A drone's flight board rests on four soft dampers above a 2 mm floor, and parts on its underside need at least 3.3 mm of air. The dampers alone give 2.2 mm. This spacer goes between floor and dampers. From the middle of a 24 mm hole in the floor, the dampers stand 18.03 mm ahead, behind, left and right. Each has a 5 mm shoulder and a 3.2 mm stem, which grips 3.5 mm of plate in all. The hole lets in air and a USB plug and must stay open. Side struts leave 42 mm of width at the side dampers and less toward the rear. The board weighs a few grams; 100 spacers a year are needed.

The stems grip 3.5 mm and the floor takes 2, so the tray is 1.5 mm thick. That lifts the board to 2.2 + 1.5 = 3.7 mm above the floor.

One plate is easier to place than four loose washers. Its four 3.2 mm holes match the stems, so the dampers hold it down and it needs no screws. It is 41.4 mm wide: each side damper's shoulder reaches 20.53 mm from the middle and the edge lies at 20.7 mm, so the shoulder is fully carried. The middle is cut out to 28 mm, which stands 2 mm back from the floor's hole all round and leaves the USB plug free. The outer corners are rounded to 2 mm.

A flat plate with almost no load suits filament printing in PETG, lying flat without supports.

CAD program (OpenSCAD, mm):

```openscad
// Board tray. Lifts the board clear of the floor. The drone's nose points to -y and its left side is +x.

$fn = 96;

FLOOR_VENT_D = 24;  // lets air and the USB lead reach the board
BOARD_PITCH = 25.5;
TRAY = [[14, -21], [20.7, -14], [20.7, 3], [17, 16], [4, 21]];  // left half
TRAY_T = 1.5;
GROMMET_STEM_D = 3.2;
MOUNT_R = BOARD_PITCH / sqrt(2);
MOUNTS = [[MOUNT_R, 0], [0, MOUNT_R], [-MOUNT_R, 0], [0, -MOUNT_R]];

// A closed outline from its left half.
function both_halves(half) =
    concat(half, [for (i = [len(half) - 1 : -1 : 0]) [-half[i][0], half[i][1]]]);

// A convex outline with rounded corners.
module outline(corners, radius) {
    offset(r = radius)
        offset(delta = -radius)
            polygon(corners);
}

module tray() {
    difference() {
        linear_extrude(TRAY_T)
            outline(both_halves(TRAY), 2);
        cylinder(h = 3 * TRAY_T, r = FLOOR_VENT_D / 2 + 2, center = true);
        for (p = MOUNTS)
            translate(p)
                cylinder(h = 3 * TRAY_T, d = GROMMET_STEM_D, center = true);
    }
}

tray();
```
